- Lies behind seven raised turns at the front of a transformer coil, carries them, and insulates them from the turns between.
- Datum: z = 0 at the winding's lower edge, y = 0 at the coil's middle.
- Raised turns: 21 mm tall, centred at z = 10.5 and every 42 mm up to 262.5.
- Behind the board: glass bands on the turns between, but for the lowest, whose band is wound over the board once it is in.
- Room: 102 mm wide; the winding ends at z = 420. Keep it under 2 mm thick, since it pushes the raised turns forward.
- It is slid down from above by hand, after the turns are wound.
- Heat: 220 °C class, varnished.
- 1200 a year.

Because it goes in after winding, the board must be thin, smooth and stiff enough to push. It is routed from 1.5 mm GPO-3 laminate. Ordinary GPO-3 does not suit this heat, so the sheet must be bought in a certified 220 °C grade.

It is 100 mm wide, with 1 mm of play on each side of its 102 mm room. The top raised turn ends at z = 273; a length of 295 mm passes behind all seven and leaves 22 mm above the last for the fingers.

The two lower corners are cut off by 6 mm, so that they lead in under each turn and do not catch its covering. The board has no holes: it is trapped between bands and turns, and the varnish fixes it.

The part in FreeCAD (millimetres):

```python
"""Tap board. Slid down under the tapped turns: it carries them, and covers the turns between. z = 0 is its lower end."""

import FreeCAD as App
import Part
from FreeCAD import Vector

TAP_BOARD_THICK = 1.5
TAP_BOARD_WIDTH = 100
TAP_BOARD_LENGTH = 295
TAP_BOARD_LEAD = 6

half = TAP_BOARD_WIDTH / 2
profile = Part.makePolygon([
    Vector(0, -half + TAP_BOARD_LEAD, 0),
    Vector(0, half - TAP_BOARD_LEAD, 0),
    Vector(0, half, TAP_BOARD_LEAD),
    Vector(0, half, TAP_BOARD_LENGTH),
    Vector(0, -half, TAP_BOARD_LENGTH),
    Vector(0, -half, TAP_BOARD_LEAD),
    Vector(0, -half + TAP_BOARD_LEAD, 0),
])

result = Part.Face(profile).extrude(Vector(TAP_BOARD_THICK, 0, 0))
Part.show(result)
```
